This is one of the two folding blades of a drone's clockwise rotor (seen from above), which lifts 62 N at about 2500 rpm and 150 N at about 3900 rpm, so a blade carries up to 75 N. Its root turns on an upright 7.8 mm bush 28 mm from the shaft, between two 16 mm washers that leave 6 mm and press with about 140 N, and it swings 90° each way past posts that reach 14.4 mm from the shaft toward the bush. The next rotor, of equal size, has its shaft 976 mm away; the blades meet spray, grit and sun, and 2,000 are needed each year.

A twisted, tapering blade in these numbers is a moulding, and PA6-GF30 gives it stiffness and toughness.

The tip runs at radius 407 mm, which leaves 162 mm to the next rotor. The chord is widest at radius 105 mm, with 57 mm seen from above, and shrinks to 9 mm at the tip. Pitch falls from 17° to 9.5° as the speed rises outward. Over most of the span the trailing edge is 0.9 mm thick, so that the mould fills.

The root is a flat block, 6 mm thick and 27 mm wide, with an 8 mm eye. It reaches 13.5 mm to each side of the pivot, because the posts leave only 13.6 once the blade is swung by 90°.

Where it leaves the block, at radius 54 mm, the blade is about 27.5 mm wide and 5.65 mm thick. With its round nose and thinner rear, that section has a modulus of about 100 mm³. With the lift at 285 mm, bending alone would give 75 N × 231 mm / 100 mm³ = 173 MPa. Centrifugal pull straightens the blade, and the estimate is then 42 MPa. A spin test must confirm that.

The part in build123d (millimetres):

```python
"""Blade CW. The origin is in the middle of the eye, 28 mm from the shaft; x runs to the tip and z up. The stations' radii count from the shaft."""

import math
from build123d import *

CUT = Mode.SUBTRACT
BLADE_R = 28
ROOT_T = 6
ROOT_W = 27
ROOT_L = 26
BLADE_EYE = 8
BLADE_STATIONS = [
    (46, 12.5, -12.5, 0, 5.4, 5), (62, 14.5, -15.5, 6, 5.9, 4.8), (82, 25, -26, 14, 5.6, 1.8), (105, 28, -29, 17, 4.8, 0.9), (160, 25, -25, 16, 4.2, 0.9),
    (230, 21, -19, 13.5, 3.6, 0.9), (300, 17, -14, 11, 3, 0.9), (360, 14, -9, 10, 2.4, 0.9), (390, 10, -6, 9.5, 1.9, 0.9), (407, 6, -3, 9.5, 1.4, 0.9),
]
BLADE_FOIL = [(1, 0), (0.8, 0.42), (0.55, 0.85), (0.3, 1), (0.12, 0.8), (0.03, 0.42)]  # share of chord, share of thickness
BLADE_CAMBER = 0.05


def slope(angle):
    return math.tan(math.radians(angle))


def outline(corners, plane=Plane.XY):
    """A face through corners (x, y) or (x, y, radius)."""
    face = Face(Wire.make_polygon([c[:2] for c in corners]))
    for x, y, *radius in corners:
        if radius and radius[0]:
            face = face.fillet_2d(radius[0], [face.vertices().sort_by_distance((x, y, 0))[0]])
    return plane * face


def blade_section(station, hand):
    """Points round one section, from the trailing edge over the back to the trailing edge again."""
    r, lead, trail, pitch, thick, land = station

    def point(share, side, full):
        y = lead + (trail - lead) * share
        camber = 4 * BLADE_CAMBER * (lead - trail) * share * (1 - share) * min(pitch / 7, 1)
        return Vector(r - BLADE_R, hand * y, y * slope(pitch) + camber + side * (full * (thick - land * share) + land * share) / 2)

    return [*(point(s, 1, f) for s, f in BLADE_FOIL), point(0, 0, 0), *(point(s, -1, f) for s, f in BLADE_FOIL[::-1])]


hand = -1

sections = []
for station in BLADE_STATIONS:
    points = blade_section(station, hand)
    sections.append(Face(Wire([Edge.make_spline(points, parameters=[0, 2, 4.5, 7, 9, 10.3, 11.2, 12.1, 13.4, 15.4, 17.9, 20.4, 22.4]), Edge.make_line(points[-1], points[0])])))
with BuildPart() as part:
    loft(sections)
    with BuildSketch():
        add(outline([(-ROOT_W / 2, -ROOT_W / 2, 11.5), (ROOT_L, -ROOT_W / 2, 8), (ROOT_L, ROOT_W / 2, 8), (-ROOT_W / 2, ROOT_W / 2, 11.5)]))
    extrude(amount=ROOT_T / 2, both=True, taper=1)
    Cylinder(BLADE_EYE / 2, ROOT_T, mode=CUT)

result = part.part
```
